The parking brake lever swings level, under the chassis, and pulls a cable. We need the plate that turns lever movement into cable pull and also limits the swing.

Datum: the lever's pivot. The plate is welded round a hub 24 in diameter. The cable's inner wire hooks in 25 from the pivot. A fixed steel pin, 8 in diameter, stands 34 from the pivot and reaches through the plate's plane. Seen from below and measured anticlockwise from the line to the cable hook, the pin lies at 128 degrees with the brake off, and at 78 degrees with it full on. The lever must stop firmly at both.

Someone may push the lever with 200 N at 110 from the pivot after it has stopped. Mud and water reach it. 300 a year.

The pin is fixed and the plate turns, so a curved slot in the plate can be both stops at once, with no extra part. The slot follows a 34 mm radius and is 9 mm wide for the 8 mm pin. Its length lets the pin travel 50 degrees, from 128 to 78, before an end meets it.

Pushing on past the stop gives 200 N × 110 mm = 22 N·m, which is 650 N at the pin. On a plate 5 mm thick that is 16 MPa of bearing pressure. The outline leaves at least 6.5 mm of metal round the slot.

The cable hole is 6 mm, at 25 mm, with 6 mm of metal round it. The hub hole is 24.2 mm, for a weld all round.

Slot, holes and outline come from one laser cut in S235, so the two stops keep their angle to the cable hole. The plate is zinc plated once it is on its lever.

The model, in build123d:

```python
"""Brake crank, about the lever's pivot. X points to the cable hook and Z points down, so the sketch is the view from below. The ends of its slot meet the stop pin at off and at full on."""

from math import asin, atan2, cos, radians, sin
from build123d import *

POST_D = 8
LEVER_HUB = 24
CRANK_T = 5
BRAKE_CRANK, STOP_PIN_R = 25, 34
BRAKE_POSE = 38
BRAKE_SWING = 50


def polar(radius, angle):
    return radius * cos(radians(angle)), radius * sin(radians(angle))


def loop(wheels, grow=0):
    """The plate's outline: arcs and the straight lines that touch them, anticlockwise round circles (x, y, radius)."""
    wheels = [(Vector(x, y), r + grow) for x, y, r in wheels]
    runs = []
    for (a, ra), (b, rb) in zip(wheels, wheels[1:] + wheels[:1]):
        heading = atan2((b - a).Y, (b - a).X) - asin((rb - ra) / (b - a).length)
        outward = Vector(sin(heading), -cos(heading))
        runs.append((a + outward * ra, b + outward * rb))
    with BuildLine(mode=Mode.PRIVATE) as path:
        for (start, end), (following, _) in zip(runs, runs[1:] + runs[:1]):
            Line(start, end)
            TangentArc(end, following, tangent=end - start)
    return path.wire(), runs


off = 90 + BRAKE_POSE
with BuildPart() as crank:
    with BuildSketch():
        make_face(loop([(0, 0, 18), (BRAKE_CRANK, 0, 9), *((*polar(STOP_PIN_R, off - share * BRAKE_SWING), 12) for share in (1, 0.5, 0))])[0].edges())
        with BuildLine(mode=Mode.PRIVATE) as arc:
            CenterArc((0, 0), STOP_PIN_R, off - BRAKE_SWING + 0.7, BRAKE_SWING - 1.4)
        SlotArc(arc.edge(), POST_D + 1, mode=Mode.SUBTRACT)
    extrude(amount=CRANK_T, dir=(0, 0, 1))
    Hole(LEVER_HUB / 2 + 0.1)
    with Locations((BRAKE_CRANK, 0)):
        Hole(3)

result = crank.part
```
